Two small servo motors in a robot each drive a toothed belt, and each belt has to be tightened by moving its motor. Design the piece between motor and casting. The motor is 60 mm square, with a 50 mm spigot 3 mm high and four 5 mm screws on a 70 mm circle, through a flange 8 mm thick. Its pulley, 26 mm across, points the same way as the spigot. The casting offers two posts of 16 mm diameter with M6 threads, 84 mm apart, with the motor's axis midway between them. On the side away from the belt, a cover's wall runs 32.7 mm from that axis. The belt pulls within 20° of square to the line through the posts. Allow about 2 mm of adjustment each way. The motor's peak torque is 3.8 N m on a pitch radius of 11.1 mm. The place is dry and closed. Yearly need: 3,000.

Nothing here needs a third dimension, so it is a flat plate: 6 mm S235, laser-cut, drilled and tapped in a jig, and zinc-plated.

It measures 60 by 102 mm, as wide as the motor and long enough to reach both posts. Two slots, 11 by 6.6 mm, lie across the line of the posts. An M6 screw can shift 2.5 mm each way in them, which tightens the belt. Away from the belt, the cover's wall leaves the plate 2.7 mm, so the slots can be used to their ends. A plate 62 mm wide would meet the wall after 1.7 mm, short of the 2 mm asked.

The middle hole is 50.4 mm. It clears the spigot and lets the pulley through. A close fit would gain nothing, since the slots set the motor's place anyway.

The motor's screws go into M5 threads in the plate, whose 6 mm give a little more than one diameter of engagement.

Belt pull at the peak is 3.8/0.0111 = 340 N. Two M6 screws at about 9 kN each hold some 2.7 kN by friction at 0.15, so the plate stays where it is set. Each screw needs a plain M6 washer: a bare head would rest on only some 13 mm² beside the slot, and at 9,000/13 = 690 MPa it would sink into S235, which bears about 490.

CAD program (FreeCAD, mm):

```python
"""Motor plate."""

import math
import FreeCAD as App
import Part
from FreeCAD import Vector


def circle(pcd, count, first=0.0, about=(0, 0)):
    """Places evenly spaced on a pitch circle."""
    turns = [math.radians(first + 360 * k / count) for k in range(count)]
    return [(about[0] + pcd / 2 * math.cos(t), about[1] + pcd / 2 * math.sin(t)) for t in turns]


SMALL = {"square": 60, "pilot": 50, "pcd": 70, "screw": 5}


def corners_of(motor, about=(0, 0)):
    return circle(motor["pcd"], 4, 45, about)


MOTOR_PLATE_T = 6
POST_SPAN = (-42, 42)


def slot(length, width, x, y):
    """A slot along X through the plate, centred on (x, y)."""
    r = width / 2
    h = length / 2 - r
    a, b = Vector(x - h, y - r, 0), Vector(x + h, y - r, 0)
    c, d = Vector(x + h, y + r, 0), Vector(x - h, y + r, 0)
    outline = Part.Wire([
        Part.LineSegment(a, b).toShape(),
        Part.Arc(b, Vector(x + h + r, y, 0), c).toShape(),
        Part.LineSegment(c, d).toShape(),
        Part.Arc(d, Vector(x - h - r, y, 0), a).toShape(),
    ])
    return Part.Face(outline).extrude(Vector(0, 0, MOTOR_PLATE_T))


def motor_plate_blank():
    width, height = SMALL["square"], 102  # no wider than the motor, so that the cover leaves room to tension the belt
    plate = Part.makeBox(width, height, MOTOR_PLATE_T, Vector(-width / 2, -height / 2, 0))
    upright = [e for e in plate.Edges if e.BoundBox.ZLength > MOTOR_PLATE_T / 2]
    plate = plate.makeFillet(8, upright)
    openings = [Part.makeCylinder(SMALL["pilot"] / 2 + 0.2, MOTOR_PLATE_T)]
    openings += [slot(11, 6.6, 0, y) for y in POST_SPAN]  # the belt is tensioned along these
    return plate.cut(openings)


blank = motor_plate_blank()
holes = [
    Part.makeCylinder(SMALL["screw"] / 2, MOTOR_PLATE_T + 2, Vector(x, y, -2))
    for x, y in corners_of(SMALL)
]

result = blank.cut(holes).removeSplitter()
Part.show(result)
```
